Background: a ladder-shaped foot pedal works the jack of a building-site machine. Two side rails stand out from a pivot shaft and carry two rungs. Design the side rail.

- Pivot shaft: 20 mm in diameter, its axis 176 mm above the floor. The rail is welded to it, square to its axis.
- Rungs: 16 mm tubes, fitted and welded between the rails at 95 and 184 mm from the shaft's axis.
- At the bottom of its travel the pedal slopes 48 degrees below level and rests on a stop. It must not touch the floor.
- In that position a person may stand on the outer rung with 1,000 N, all of it beside one rail.
- Boots, mortar and water.

Standing on the lowered pedal is the worst case. Square to the rail, 1,000 N gives 1,000 × cos 48° = 669 N, and from the rung to the shaft's surface it is 174 mm: 116 N m at the weld. An 18 × 3 mm round tube has a section modulus of 459 mm³, so it sees 253 MPa. S235 would yield; S355 does not.

Along its length a round tube has no edges for a shin. The end at the shaft is coped to its 20 mm, which gives the weld a close saddle all round. The other end is sawn square, 212 mm from the shaft's axis. That is 20 mm past the outer rung's edge, and leaves 12 mm to the floor at the lowest position. Left open, this end would turn its sawn rim to the shins, and let mortar and water into a bore that paint hardly reaches. So after painting it gets a push-in plastic plug for 18 × 3 mm tube, with a domed head 18 mm wide that covers the rim; a head 4 mm high still leaves 9 mm to the floor. The plug is bedded in polyurethane sealant, which keeps water out and holds it against boots and shaking. The rungs are coped to the rail, so it needs no holes. It is painted after welding.

The part in OpenSCAD (millimetres):

```openscad
// Pedal rail. The origin is on the pivot shaft's axis, which lies along x; z runs out along the rail, not up from the floor.

$fn = 96;

HEAVY_WALL = 3;
PEDAL_L = 212; // to the sawn end, which a domed plug closes after painting
PEDAL_SHAFT_D = 20;
PEDAL_RAIL_D = 18;
eps = 0.01;

module sleeve(outside, inside, length) {
    difference() {
        cylinder(d = outside, h = length);
        translate([0, 0, -eps])
            cylinder(d = inside, h = length + 2 * eps);
    }
}

difference() {
    sleeve(PEDAL_RAIL_D, PEDAL_RAIL_D - 2 * HEAVY_WALL, PEDAL_L);
    rotate([90, 0, 90])
        cylinder(d = PEDAL_SHAFT_D, h = 2 * PEDAL_RAIL_D, center = true);
}
```
